A tailplane turns on a tube between two plates 70 mm apart. We need the lever that turns the tube.

Take the tube's axis as centre and the servo's plate as zero height.

1. The tube is aluminium, 38.2 mm outside. Play here would invite flutter.
2. The pushrod runs toward the servo, 45 mm to one side of the axis. An M6 screw holds its rod end, which seats on a washer at 43 mm height.
3. Travel is 15° each way. A fixed stop acts at 17°: an 8 mm dowel pin, 45 mm long, carried by this part, runs in a curved slot in the plate. The slot's radius is 50 mm, centred on the servo's side.
4. The rod pushes or pulls with up to 1.2 kN; the stop then sees about 1 kN.
5. If the main attachment fails, the lever must still hold.
6. Air is at -60 to +50 °C. Six a year.

Play is the main enemy, so the lever is bonded to the tube. The bore is 38.5 mm, for a glue line of 0.15 mm, with a 0.5 mm lead-in. At 50 N m the bond sees 50 / 0.019 m over 960 mm², or 2.7 MPa. An M4 screw crosses lever and tube as the backup; in double shear it would carry about 150 MPa.

The body is an octagon 54 mm across flats, so that the screw's head and nut seat squarely. The screw lies at 45°, clear of both arms. One arm, 16 mm wide, has a tapped M6 hole at 45 mm. The other, 18 mm wide, holds the stop pin at 50 mm in a 7.97 mm press-fit hole.

All of this lies in one 8 mm plate of 7075. A laser cuts the outline; only the bore and holes are machined. The rod's arm bends at about 60 MPa where it leaves the octagon, against a yield of 503.

CAD program (OpenSCAD, mm):

```openscad
// Horn.

$fn = 96;
eps = 0.01;

// tailplane pivot
SPAR = 40;
ARM = 45;   // of the horn
STOP = 50;  // radius of the stop pin's slot

PIVOT_WALL = 0.8;
JOINER_PLAY = 0.2;
ARM_T = 8;
HORN_WALL = 7;
HORN_GLUE = 0.15;
HORN_LEAD_IN = 0.5;
STOP_HOLE = 7.97;
LINK_SCREW_D = 6;

HORN_BOLT_HOLE = 4.1;

joiner_d = SPAR - 2 * PIVOT_WALL - JOINER_PLAY;
horn_flats = SPAR + 2 * HORN_WALL;


module slot(end, width) {
    hull() {
        circle(d = width);
        translate(end) circle(d = width);
    }
}


module horn_outline() {
    rotate(22.5) circle(r = horn_flats / 2 / cos(22.5), $fn = 8);
    slot([ARM, 0], 16);
    slot([0, -STOP], 18);
}


module hole(point, d) {
    translate([point[0], point[1], -eps]) cylinder(d = d, h = ARM_T + 2 * eps);
}


// Bonded to the joiner, so that it has no play; the cross screw clocks it, and holds if the bond should fail.
// z = 0 is its lower face, 35 mm above the servo's plate.
module horn() {
    bore_r = joiner_d / 2 + HORN_GLUE;

    difference() {
        linear_extrude(ARM_T) horn_outline();

        hole([0, 0], 2 * bore_r);
        translate([0, 0, ARM_T - HORN_LEAD_IN])
            cylinder(r1 = bore_r, r2 = bore_r + HORN_LEAD_IN + eps, h = HORN_LEAD_IN + eps);

        hole([ARM, 0], LINK_SCREW_D);
        hole([0, -STOP], STOP_HOLE);

        translate([0, 0, ARM_T / 2])
            rotate([0, 90, 45])
                cylinder(d = HORN_BOLT_HOLE, h = horn_flats + 2, center = true);
    }
}


horn();
```
